In a glovebox's purifier, gas flows down through 10 kg of pellets in an upright column. This part carries the pellets and lets the gas through.

Datum: the column's axis; x, y in mm.

- Column bore 215. Six posts, 10 across, on a 140 circle from 42°, hold the part up.
- Three tubes hang from the lid and pass through it: 24 across at (0, 0), 40 at (44, -45), 10 at (85, 5). Their tips may stand 2 aside, and they grow with heat.
- Loose parts on top close the gaps round the tubes, out to diameters of 32, 52 and 20.
- The smallest pellet is 3 mm.
- The gas leaves by a 36 bore pipe, which should stay the narrower passage.
- Load: 116 N of pellets and loose parts plus 45 mbar, together 280 N, at 250 °C and moist.
- It goes in last, column upside down.

300 a year.

The screen has to stop 3 mm pellets, pass the gas and let three hot tubes slide. I cut it flat by laser from 1.5 mm stainless 304, which stands the heat and the moisture.

**Slots.** There are 55, each 22 x 2 mm, narrower than any pellet. Together they open 2420 mm², over twice the pipe's 1018 mm². They keep clear of the tube holes.

**Play.** The disc is 213 mm across, 1 mm smaller all round than the bore, so it drops in but passes no pellet. The tube holes are 30, 46 and 16 mm, 3 mm of play all round. Tips that stand 2 mm aside still enter, and the loose parts on top leave no gap wider than a slot.

**Strength.** It lies loose on the posts. 280 N spread over it is 0.0079 MPa; with 36.5 mm beyond the posts that gives 0.0079 x 36.5² / 2 / 0.375 = 14 MPa in plain sheet. Where slots leave 6 of every 28 mm it is about 65, which hot 304 bears.

CAD program (CadQuery, mm):

```python
"""Bed screen."""

import cadquery as cq
from math import hypot

COLUMN = (765, 415)
COLUMN_D = 219
COLUMN_OUT = (809, 370)
COLUMN_UNIONS = ((850, 420), (745, 330), (748, 364))  # lance; vent and bed sensor, which end above this part, though the slots spare the sensor's spot
PIPE_D = 40
LINE_D = 10

COLUMN_BORE = COLUMN_D - 4
WELL_D = 24
SCREEN_T = 1.5
TIP_PLAY = 3
SCREEN_PLAY = 1
SENSOR = COLUMN_UNIONS[2]


def on_column(point):
    return point[0] - COLUMN[0], point[1] - COLUMN[1]


def bed_layer(high, rim, play):
    """A disc with so much play at its rim and round well, dip tube and lance."""
    layer = cq.Workplane("XY").circle(COLUMN_BORE / 2 - rim)
    for d, point in ((WELL_D, COLUMN), (PIPE_D, COLUMN_OUT), (LINE_D, COLUMN_UNIONS[0])):
        layer = layer.moveTo(*on_column(point)).circle(d / 2 + play)
    return layer.extrude(high)


rim = SCREEN_PLAY
play = TIP_PLAY

tubes = ((*on_column(COLUMN_OUT), 36), (*on_column(COLUMN_UNIONS[0]), 22), (*on_column(SENSOR), 17))
slots = [
    (x, y)
    for x in range(-84, 85, 28)
    for y in range(-90, 91, 12)
    if 30 < hypot(x, y) < 92 and all(hypot(x - a, y - b) > clear for a, b, clear in tubes)
]

result = bed_layer(SCREEN_T, rim, play).pushPoints(slots).rect(22, 2).cutBlind(SCREEN_T)
```
